Each propeller of a toy quadcopter has a screw in its hub that we want hidden under a bright, metallic-looking cap. The cap turns with the propeller at up to 5,500 rpm and must stay on, yet come off with a fingernail when a blade is changed.

From the hub's top face a round seat rises 4.5 mm, 5.6 mm across and slit into four springy fingers. A ring on it stands 0.15 mm proud, with its crest 3.5 to 3.7 mm above the face and a ramp below. The screw's head lies below the face. Just under the face the hub is cut back to 7.2 mm across for 0.7 mm, as room for the nail, and then widens to 9.4 mm.

Expect 400,000 a year, and knocks against walls and floors.

A metallic look at low cost means plated plastic, and ABS takes chrome well. The seat is masked, so that plating doesn't change the fit.

The cap is 9 mm across and 7 mm high, with a hemispherical top. It is round throughout, so it adds no imbalance. At the rim it overhangs the 7.2 mm neck by over 0.9 mm, enough for a nail to catch.

The bore is 5.6 mm and 4.7 mm deep, so the cap sits on the hub's face before it meets the fingers' ends. A groove 0.15 mm deep takes the hub's ring. The springing is all in the hub's fingers, so the cap can be stiff: its wall is still about 1.2 mm at the groove.

The groove is an undercut in the mould. At 0.15 mm deep the cap can be stripped off the core while warm, which saves a collapsing core. A 0.3 mm lead-in at the mouth starts it over the seat.

The model, in FreeCAD:

```python
"""Propeller cap."""

import math

import FreeCAD as App
import Part
from FreeCAD import Vector

CAP_D, CAP_H = 9, 7
CAP_SEAT_D = 5.6
CAP_SEAT_L = 4.5
CAP_RING, CAP_RING_AT, CAP_RAMP = 0.15, 3.7, 0.5  # as deep as the cap can be stripped off its core

r, bore, seat = CAP_D / 2, CAP_SEAT_D / 2, CAP_SEAT_L + 0.2

# outer dome, a quarter circle centred on the axis
a = math.radians(45)
dome = Part.Arc(Vector(0, 0, CAP_H),
                Vector(r * math.sin(a), 0, CAP_H - r + r * math.cos(a)),
                Vector(r, 0, CAP_H - r)).toShape()

wall = Part.makePolygon([Vector(x, 0, z) for x, z in (
    (r, CAP_H - r), (r + 0.05, 0), (bore + 0.3, 0), (bore, 0.3), (bore, CAP_RING_AT - 0.2 - CAP_RAMP),
    (bore + CAP_RING, CAP_RING_AT - 0.2), (bore + CAP_RING, CAP_RING_AT + 0.3), (bore, seat))])

# inner dome, level at the axis and down to the seat
top = CAP_H - 1.3
rise = top - seat
inner_r = (bore**2 + rise**2) / (2 * rise)
a = math.asin(bore / inner_r) / 2
ceiling = Part.Arc(Vector(bore, 0, seat),
                   Vector(inner_r * math.sin(a), 0, top - inner_r + inner_r * math.cos(a)),
                   Vector(0, 0, top)).toShape()

axis_line = Part.LineSegment(Vector(0, 0, top), Vector(0, 0, CAP_H)).toShape()

profile = Part.Face(Part.Wire([dome] + wall.Edges + [ceiling, axis_line]))
cap = profile.revolve(Vector(0, 0, 0), Vector(0, 0, 1), 360)

result = cap
Part.show(result)
```
